A drone's tubular arm folds at a flat joint, and this part must lock the joint by hand for flight, against 51 N m from 120 N of lift at the motor. Measured outward from the joint's face, the fixed root has an M66 × 1.5 male thread from -33 to -25 mm and is 64 mm in diameter from there to the face; the arm has a 64 mm flange from 0 to 6 mm and a 60 mm tube beyond, and a fairing ends at -36 mm. The part must not shake loose at 65 Hz, must slide along the tube to free the fold and stay where it is left, outdoors, and four go on each of 60 aircraft a year.

The joint needs its faces pulled together, so the sleeve is a long nut. It screws onto the root, and a lip at its outer end bears on the back of the arm's flange. The lip's bore is 60.3 mm, which catches the 64 mm flange all round and still slides on the tube.

The sleeve is 48 mm long and 70 mm outside, a good grip for a hand. Its thread is 10 mm long. Then come a 6 mm relief and a 64.4 mm bore that guides it over root and flange.

The weakest section is the relief, with a wall of 1.8 mm. There 51 N m gives 51,000 / 6,410 mm³ = 8 MPa, so 6061-T6 is ample.

A groove in the lip, 62.5 mm across, takes an O-ring of 1.5 mm cord. Only 1.25 mm is left for it, so it grips the tube. That resists shaking loose and parks the opened sleeve.

Thread, guide bore and lip are turned in one chucking, from tube, so that they share an axis.

CAD program (CadQuery, mm):

```python
"""Lock sleeve. Screwed onto the root, its lip draws the knuckle's flange home and clamps the faces of the fold.
The O-ring in the lip grips the tube: it keeps the sleeve from shaking loose, and holds it where it is parked.
x runs outward along the arm's axis; the joint's face lies at x = 154."""

import cadquery as cq

arm_d = 60
root_d = 64
fold_ring = 120
fold_face = 154
knuckle_flange = 6
sleeve_d = 70
sleeve_start = fold_ring
sleeve_end = 168
sleeve_thread = 66
thread_length = 9
wiper_x = 164
tube_start = fold_face + knuckle_flange


def turned(outer, inner):
    """A body of revolution from its outside and its bore, each a list of (radius, place along the axis)."""
    points = [(along, r) for r, along in [*outer, *reversed(inner)]]
    return cq.Workplane("XY").polyline(points).close().revolve(360, (0, 0, 0), (1, 0, 0))


sleeve_bore_r, sleeve_lip_r, wiper_r, wiper_w = root_d / 2 + 0.2, (arm_d + 0.3) / 2, arm_d / 2 + 1.25, 2
sleeve_relief = (sleeve_start + thread_length + 1, sleeve_start + thread_length + 7)
sleeve_outer = [(sleeve_d / 2 - 0.6, sleeve_start), (sleeve_d / 2, sleeve_start + 0.6), (sleeve_d / 2, sleeve_end - 1.5), (sleeve_d / 2 - 1.5, sleeve_end)]
sleeve_inner = [(sleeve_thread / 2 + 0.2, sleeve_start), (sleeve_thread / 2, sleeve_start + 0.2), (sleeve_thread / 2, sleeve_relief[0]), (sleeve_thread / 2 + 0.2, sleeve_relief[0]),
                (sleeve_thread / 2 + 0.2, sleeve_relief[1]), (sleeve_bore_r, sleeve_relief[1]), (sleeve_bore_r, tube_start), (sleeve_lip_r, tube_start),
                (sleeve_lip_r, wiper_x - wiper_w / 2), (wiper_r, wiper_x - wiper_w / 2), (wiper_r, wiper_x + wiper_w / 2), (sleeve_lip_r, wiper_x + wiper_w / 2), (sleeve_lip_r, sleeve_end)]

sleeve = turned(sleeve_outer, sleeve_inner)

result = sleeve
```
